- Job: joins the two legs of a wheeled patient trainer and carries the foot of its lift column.
- Datum: the machine's centre plane, the floor, and the rear cover's plane.
- Legs: inner faces 300 mm either side of centre, spanning heights 28.5 to 168.5.
- Deck: a 4 mm plate lies on top, underside at height 142. Screw tips come 1 to 2 mm through it at 212 left (33.5 ahead of the cover plane) and at 149 and 261 right (53.5 ahead).
- Rear cover: lies against the back, with M4 screws at ±90 and ±270, height 120.
- Floor sensor, 17 mm high, hangs underneath on M4 screws at ±80, 60.5 ahead of the cover plane. Its body needs 25 mm of ground clearance.
- Load at the middle: 1,180 N down and 730 N m about the part's long axis.
- Indoor use; 100 a year.

The main load is twist, so the section must be closed. I take rectangular S235 tube, 80 × 100 × 3, sawn to 600 mm to fit between the legs and welded to them. Each half carries 365 N m, and 365,000 / (2 × 77 × 97 × 3) gives about 8 MPa of shear. Strength is therefore ample. So is stiffness: with a torsion constant of 1.92 million mm⁴, the middle turns by 365,000 × 300 / (80,000 × 1,920,000) = 0.0007 rad, or 0.04 degrees. The wall is set more by welding and threads.

The height follows from the neighbours: 142 less 25 for clearance and 17 for the sensor leaves 100.

The cover's and sensor's M4 screws are tapped straight into the 3 mm wall, which is enough for light parts and saves nuts that nobody could reach. On top, three 8 mm holes give room to the deck's screw tips, which would otherwise meet the wall. All holes are drilled before welding.

CAD program (FreeCAD, mm):

```python
"""Cross tube.

The origin is the tube's middle, 40 ahead of the rear cover's plane and 92 above the floor; x runs to the rear, y to the right, z up.
The constants give x from the machine's front, 298.5 ahead of the cover's plane, and heights from the floor.
"""

import FreeCAD as App
import Part
from FreeCAD import Vector


def grid(us, vs):
    return [(u, v) for u in us for v in vs]


def both(size):
    return (-size, size)


def moved(points, du=0, dv=0):
    return [(u + du, v + dv) for u, v in points]


LEG_Y = 335
SKIN = 1.5
TUBE_W = 70
TUBE_T = 3
TUBE_R = 6
LEG_INNER = LEG_Y - TUBE_W / 2
HOUSING_L = 300
BACK_X = HOUSING_L - SKIN
CROSS_W, CROSS_H = 80, 100
CROSS_X = BACK_X - CROSS_W
DECK_Z = 142
BACK_SCREWS = grid((-270, -90, 90, 270), (120,))
BATTERY_AT = (145, -212)
STRAP_BOLT = 120
CHOPPER_AT, CHOPPER_BOLT = (245, 205), 56  # on the deck, which takes its heat
CHOPPER_BOLTS = moved(grid((0,), both(CHOPPER_BOLT)), *CHOPPER_AT)
TAPE_SENSOR_X = 238
TAPE_SENSOR_BOLT = 80
WAYS = {"+X": Vector(1, 0, 0), "+Z": Vector(0, 0, 1), "-Z": Vector(0, 0, -1)}


def on(way, level, points):
    """Places on the face that looks along way at that level; points are the two other coordinates, in the order x, y, z."""
    k = "XYZ".index(way[1])
    return [(Vector(*p[:k], level, *p[k:]), WAYS[way]) for p in points]


def drill(shape, places, d, depth):
    return shape.cut([Part.makeCylinder(d / 2, depth, point, -way) for point, way in places])


def rounded_bar(width, height, radius, half):
    bar = Part.makeBox(width, 2 * half, height, Vector(-width / 2, -half, -height / 2))
    return bar.makeFillet(radius, [e for e in bar.Edges if abs(e.BoundBox.YLength - 2 * half) < 0.01])


def box_section(width, height, wall, radius, half):
    outside = rounded_bar(width, height, radius, half)
    return outside.cut(rounded_bar(width - 2 * wall, height - 2 * wall, radius - wall, half))


tube = box_section(CROSS_W, CROSS_H, TUBE_T, TUBE_R, LEG_INNER)
tube = drill(tube, on("+X", CROSS_W / 2, moved(BACK_SCREWS, 0, CROSS_H / 2 - DECK_Z)), 4, TUBE_T)
tube = drill(tube, on("-Z", -CROSS_H / 2, grid((TAPE_SENSOR_X - CROSS_X - CROSS_W / 2,), both(TAPE_SENSOR_BOLT))), 4, TUBE_T)
tube = drill(tube, on("+Z", CROSS_H / 2, moved(moved([BATTERY_AT], STRAP_BOLT) + CHOPPER_BOLTS, -CROSS_X - CROSS_W / 2)), 8, TUBE_T)  # room for the tips of the deck's screws

result = tube
Part.show(result)
```
